A power chuck's housing, bolted to a lathe spindle, guides three jaws and their piston. Depths run from its front face.

- Flange: 140 mm register, 6 mm into the rear; its face 72.6 deep. Six M10 x 70 bolts on a 104.8 mm circle, 15° either side of midway between jaws, ending 92 mm deep.
- Piston: 87.95 mm, from a forward stop 27 deep to 72.3; its nose reaches 16 deep, radius 43.5 at the jaws.
- Jaws, moving 2.75 mm: 37.95 wide; 50 wide from 12.5 to 24 deep; 30 wide to 34; a 14 mm heel to 52 deep, out to radius 52. Open, they reach radius 84.2. They enter from the rear; broken ones must stay in.
- Cover: 69.8 mm flange sunk 5.5, 48.7 sleeve, three M5 screws on 58 mm.
- Badge on face: 13.6 x 0.6 mm.
- Each jaw tilts with 1.1 kN·m.
- Coolant, chips; 2,000 a year.

The jaws and piston slide under load, so the running faces must be hard. I take 16MnCr5, drop-forged, turned, milled, case-hardened and ground.

The diameter is 169 mm, which just covers the open jaws. Each guideway is stepped like the jaw and open at the rim, so a T-slot cutter can pass. Bearing near the ends of about 40 mm of rib, some 33 mm apart, the tilt presses on the inner ends of the two front lips with roughly 1,100/33 = 33 kN in all. Each lip is 12.5 mm thick, with a root of R1.5.

The bolts limit the rest. The 88 mm bore leaves 2.9 mm to their holes, and the 50.6 mm rib grooves leave 3.0 mm to their counterbores. These are 22 mm deep, which sinks the heads.

The bore's front end is the piston's stop. Ahead of it an 80 mm cavity lets the jaws in, and a ramp leads their ribs into the grooves. The heel's pocket is closed toward the rim, so it catches a loose jaw.

CAD program (CadQuery, mm):

```python
"""Body."""

from math import cos, radians, sin
import cadquery as cq

JAWS = 3
JAW_ANGLES = [360 / JAWS * k for k in range(JAWS)]
LOBE_ANGLE = 180 / JAWS
JAW_STROKE = 2.75
GAP = 0.3
EDGE = 0.5
BODY_D, BODY_H, BODY_CHAMFER = 169, 78.6, 1.5
RECESS_D, RECESS_H = 140, 6  # flat back to DIN 6353, 140 H6
BORE_D, BORE_END = 88, 27  # guides the piston, and its end is the forward stop
CAVITY_D, CAVITY_END, RAMP_W, RAMP_H = 80, 12, 3, 1  # the ramp leads the jaws' ribs into their grooves
NOSE_ROOM_AT, NOSE_ROOM_D = 29, 40  # room for the piston's nose at the inner end of each guideway
THROAT_D = 49.5
SEAT_D, SEAT_H = 70, 5.5  # takes the cover's flange
RIM_GROOVE_AT, RIM_GROOVE_W, RIM_GROOVE_H = 73, 0.8, 0.5
FACE_RINGS, FACE_RING_H = (90, 110), 0.5
TICK_AT, TICK_Y, TICK_H = 57, 20.5, 0.2
TICKS = [(TICK_AT - k * JAW_STROKE / 3, length) for k, length in enumerate((4.5, 3, 3, 4.5))]
BADGE_AT, BADGE_SEAT_D, BADGE_SEAT_H = 64, 14, 1
BOLT_PCD, BOLT_PAIR = 104.8, 30  # 6 x M10 into the spindle flange, DIN 6353
BOLT_SINK_D, BOLT_SINK_H = 17.5, 22
BOLT_HOLE_D = 11
BOLT_ANGLES = [a + LOBE_ANGLE + s * BOLT_PAIR / 2 for a in JAW_ANGLES for s in (-1, 1)]
COVER_PCD, COVER_SCREW = 58, 5
JAW_W = 38
RIB_W, RIB_FRONT, RIB_REAR = 50, 12.5, 24
RIB_ROOT_R = 1.5
REAR_ROOT_R = 0.8  # in the rib grooves' rear corners, which the ribs' broken edges clear
TONGUE_W, TONGUE_REAR = 30, 34
NECK_W = 14
HEAD_END = 52
HEEL_X = 52
HEEL_ROOM_AT = HEEL_X + 3  # its round end clears the root of the open jaw's heel


def polar(d, angle):
    return d / 2 * cos(radians(angle)), d / 2 * sin(radians(angle))


def turned(*outline):
    """Revolves an outline of (diameter, z) about the axis."""
    return (
        cq.Workplane("XZ")
        .polyline([(d / 2, z) for d, z in outline])
        .close()
        .revolve(360, (0, 0, 0), (0, 1, 0))
    )


def vee(x, start, end, depth):
    """A 90 degree groove along y, with round ends."""
    groove = (
        cq.Workplane("XZ", origin=(0, start, 0))
        .polyline([(x - depth, 0), (x, -depth), (x + depth, 0)])
        .close()
        .extrude(start - end)
    )
    for y in (start, end):
        cone = cq.Solid.makeCone(0, depth, depth, pnt=cq.Vector(x, y, -depth))
        groove = groove.union(cq.Workplane(obj=cone))
    return groove


def channel(w, front, rear):
    """A straight channel of the guideway, from the axis out through the rim."""
    return (
        cq.Workplane("YZ")
        .center(0, -(front + rear) / 2)
        .rect(w, rear - front)
        .extrude(BODY_D)
    )


floor = RECESS_H - BODY_H
guideway = (
    channel(RIB_W + 2 * GAP, RIB_FRONT, RIB_REAR)
    .edges("|X and >Z").fillet(RIB_ROOT_R)
    .edges("|X and <Z").fillet(REAR_ROOT_R)
    .union(channel(JAW_W, 0, RIB_REAR))
    .union(channel(TONGUE_W + 2 * GAP, 0, TONGUE_REAR + GAP))
)
nose_room = (
    cq.Workplane("XY", origin=(NOSE_ROOM_AT, 0, REAR_ROOT_R - RIB_REAR))
    .slot2D(RIB_W + 2 * GAP, NOSE_ROOM_D, 90)
    .extrude(RIB_REAR - REAR_ROOT_R - BORE_END - GAP)
)
heel_room = (
    cq.Workplane("XY", origin=(HEEL_ROOM_AT / 2, 0, -TONGUE_REAR))
    .slot2D(HEEL_ROOM_AT + NECK_W + 2 * GAP, NECK_W + 2 * GAP)
    .extrude(TONGUE_REAR - HEAD_END - GAP)
)
guideway = guideway.union(nose_room).union(heel_room)
ticks = [vee(x, TICK_Y, TICK_Y + length, TICK_H) for x, length in TICKS]  # the jaw's travel, from open to closed

body = (
    cq.Workplane("XY")
    .circle(BODY_D / 2)
    .extrude(-BODY_H)
    .faces(">Z").edges().chamfer(BODY_CHAMFER)
    .faces("<Z").edges().chamfer(EDGE)
)
body = body.cut(
    turned((0, 0), (SEAT_D, 0), (SEAT_D, -SEAT_H), (THROAT_D, -SEAT_H), (THROAT_D, -CAVITY_END),
           (CAVITY_D - 2 * RAMP_W, -CAVITY_END), (CAVITY_D, -CAVITY_END - RAMP_H), (CAVITY_D, -BORE_END),
           (BORE_D, -BORE_END), (BORE_D, floor + EDGE), (BORE_D + 2 * EDGE, floor), (RECESS_D, floor),
           (RECESS_D, EDGE - BODY_H), (RECESS_D + 2 * EDGE, -BODY_H), (0, -BODY_H))
)
rim_groove = (
    cq.Workplane("XZ")
    .pushPoints([(BODY_D / 2, -RIM_GROOVE_AT)])
    .rect(2 * RIM_GROOVE_H, RIM_GROOVE_W)
    .revolve(360, (0, 0, 0), (0, 1, 0))
)
face_rings = (
    cq.Workplane("XZ")
    .pushPoints([(d / 2, 0) for d in FACE_RINGS])
    .polygon(4, 2 * FACE_RING_H)
    .revolve(360, (0, 0, 0), (0, 1, 0))
)
body = body.cut(rim_groove).cut(face_rings)
for angle in JAW_ANGLES:
    for tool in (guideway, *ticks):
        body = body.cut(tool.rotate((0, 0, 0), (0, 0, 1), angle))

bolts = [polar(BOLT_PCD, a) for a in BOLT_ANGLES]
body = body.pushPoints(bolts).cboreHole(BOLT_HOLE_D, BOLT_SINK_D, BOLT_SINK_H)
for x, y in bolts:
    sink_edge = cq.Solid.makeCone(BOLT_SINK_D / 2, BOLT_SINK_D / 2 + EDGE, EDGE, pnt=cq.Vector(x, y, -EDGE))
    body = body.cut(cq.Workplane(obj=sink_edge))
body = body.polarArray(COVER_PCD / 2, LOBE_ANGLE, 360, JAWS).hole(COVER_SCREW, CAVITY_END)
body = body.pushPoints([(-BADGE_AT, 0)]).hole(BADGE_SEAT_D, BADGE_SEAT_H)

result = body
```
